The lower half of a motor's terminal box, 12,000 a year, carries the connectors, seals at IP65 and forms part of the earth path. From the box's middle, M4 screws go down into the motor at (±25, ±20.5), with an earth screw and its ring lug at (1.5, 20.5), over a rubber gasket that must close to 1.6 mm; plugs rise through areas of 20 x 28 mm at (9, -9.5) and 8.6 x 20 mm at (-31.5, 0). Above, a lid with an 84 x 62 mm joint, whose cable end hangs 6 mm below that joint from x = 42.5 outward, is held by M4 x 8 screws at (±37.8, ±26.5) through its 3 mm flange, on another gasket closing from 2 to 1.6 mm; inside sit a power header with M3 screws at (30, -3) and (30, -13), its ears 3.1 mm above its foot, and a circuit board with M3 screws at (-15, ±19) and pins 1.8 mm below it.

Both gaskets need a fixed gap and the box needs a sure earth, so the same metal contacts do both jobs. Below, five stops 1.6 mm high surround the screws. Above, a 1.5 mm rim stands 1.6 mm over the lid gasket's bed. All are milled and left unpainted.

I die cast it in A380, 6.5 mm high with a 2.4 mm floor. The lid's screws thread into the solid corners, outside the gasket, with 5 mm of grip.

Posts cast on the floor carry the inside. Those for the header end 3.1 mm above the floor, level with its ears. Those for the board end 5.6 mm above it, which keeps the pins well clear. The earth lug has its own milled pad, and its screw goes on into the motor, so earth doesn't depend on a screw that also holds something else. The four fixing screws are countersunk into the floor, out of the leads' way.

The part in CadQuery (millimetres):

```python
"""Box base. Its five stops, its rim and the earth pad are milled and stay bare: they bond seat, base and lid."""

import math
import cadquery as cq

STOCK = 0.5  # on cast faces that are machined
GASKET_GAP = 1.6
STOP_DRAFT = 2
CLEAR = {3: 3.4, 4: 4.5, 5: 5.5}
BOX_L, BOX_W, BOX_R, BOX_DRAFT = 84, 62, 4, 1.5
BASE_H = 6.5
FLOOR = 2.4
BASE_WALL = 5
BASE_RIM = 1.5
BOX_M, LID_SCREW_X, LID_SCREW_Y = 4, 37.8, 26.5
BASE_SCREW_X = 25
BASE_SCREW_Y = 20.5
BASE_SINK_D = 9.2
BASE_STOP_D = 7.8
POWER_WINDOW, SIGNAL_WINDOW = (9, -9.5, 20, 28), (-31.5, 0, 8.6, 20)  # x, y, length, width: each passes its plugs
WINDOW_R = 3
HEADER_Y = -8
HEADER_SCREW_X = 30
HEADER_SCREW_PITCH = 10
PAD_H = 5.5
POST_D = 7
POST_M = 3
EARTH_X = 1.5
EARTH_PAD_D = 9
EARTH_PAD_H = 3.4
EARTH_M = 4
BOARD_X = -16
BOARD_UP = 8
BOARD_HOLE_X = 1
BOARD_HOLE_Y = 19


def slope(degrees):
    return math.tan(math.radians(degrees))


def four(x, y):
    return [(x, y), (-x, y), (-x, -y), (x, -y)]


def both_sides(half):
    """A plan from its corners on the +y side."""
    return half + [(x, -y) for x, y in reversed(half)]


def rounded(length, width, radius):
    return cq.Sketch().rect(length, width).vertices().fillet(radius).reset()


def round_stop(d, high, way=(0, 0, 1)):
    """A cast boss from z = 0."""
    return cq.Solid.makeCone(d / 2, d / 2 - high * slope(STOP_DRAFT), high, cq.Vector(0, 0, 0), cq.Vector(*way))


def placed(body, spots, z):
    """The same body at each of the spots."""
    return cq.Workplane("XY", origin=(0, 0, z)).pushPoints(spots).eachpoint(lambda loc: body.moved(loc), True)


DOWN = (0, 0, -1)
LID_SCREWS = four(LID_SCREW_X, LID_SCREW_Y)
BASE_SCREWS = four(BASE_SCREW_X, BASE_SCREW_Y)
EARTH_SCREW = (EARTH_X, BASE_SCREW_Y)
BASE_STOPS = [*BASE_SCREWS, EARTH_SCREW]
HEADER_SCREWS = [(HEADER_SCREW_X, HEADER_Y + s * HEADER_SCREW_PITCH / 2) for s in (1, -1)]
BOARD_SCREWS = [(BOARD_X + BOARD_HOLE_X, s * BOARD_HOLE_Y) for s in (1, -1)]


def box_inside(wall):
    """The box's plan, this far inside its edge and clear of the lid screws."""
    end, side, x, y = BOX_L / 2 - wall, BOX_W / 2 - wall, LID_SCREW_X - 2.6 - wall, LID_SCREW_Y - 2.5 - wall
    points = both_sides([(end, y), (x, y), (x, side), (-x, side), (-x, y), (-end, y)])
    return (
        cq.Sketch()
        .polygon(points + points[:1])
        .vertices(">X or <X or >Y or <Y")
        .fillet(6.5 - wall)
        .reset()
        .vertices(cq.selectors.BoxSelector((-x - 1, -y - 1, -1), (x + 1, y + 1, 1)))
        .fillet(wall)
        .reset()
    )


def pocket(wall, depth, angle=4):
    """A drafted pocket, down from the cast rim."""
    bottom = box_inside(wall + depth * slope(angle)).moved(cq.Location(cq.Vector(0, 0, -depth)))
    return (
        cq.Workplane("XY", origin=(0, 0, BASE_H + STOCK))
        .placeSketch(box_inside(wall), bottom)
        .loft(ruled=True)
    )


# z = 0 is the face on the gasket
base = (
    cq.Workplane("XY")
    .placeSketch(rounded(BOX_L, BOX_W, BOX_R))
    .extrude(BASE_H, taper=BOX_DRAFT)
    .cut(pocket(BASE_RIM, GASKET_GAP + STOCK))  # the lid gasket's bed
    .cut(pocket(BASE_WALL, BASE_H + STOCK - FLOOR))
)
base = base.faces(cq.selectors.NearestToPointSelector((0, 0, FLOOR))).edges().fillet(0.6)

for spots, height in ((HEADER_SCREWS, PAD_H), (BOARD_SCREWS, BOARD_UP)):
    post = cq.Solid.makeCone(POST_D / 2 + 0.4, POST_D / 2, height - FLOOR)
    base = base.union(placed(post, spots, FLOOR))
base = base.union(placed(round_stop(EARTH_PAD_D, EARTH_PAD_H - FLOOR), [EARTH_SCREW], FLOOR))
base = base.union(placed(round_stop(BASE_STOP_D, GASKET_GAP, DOWN), BASE_STOPS, 0))

# The ways of the leads and their plugs into the box
for x, y, length, width in (POWER_WINDOW, SIGNAL_WINDOW):
    window = (
        cq.Workplane("XY", origin=(x, y, 0))
        .placeSketch(rounded(length, width, WINDOW_R))
        .extrude(FLOOR, taper=-5)
    )
    base = base.cut(window)

base = (
    base.copyWorkplane(cq.Workplane("XY", origin=(0, 0, FLOOR)))
    .pushPoints(BASE_SCREWS)
    .cskHole(CLEAR[BOX_M], BASE_SINK_D, 90)
)
for spots, d in (
    ([EARTH_SCREW], CLEAR[EARTH_M]),
    (LID_SCREWS, BOX_M),
    (HEADER_SCREWS + BOARD_SCREWS, POST_M),
):
    base = base.copyWorkplane(cq.Workplane("XY", origin=(0, 0, BOARD_UP))).pushPoints(spots).hole(d)

result = base
```
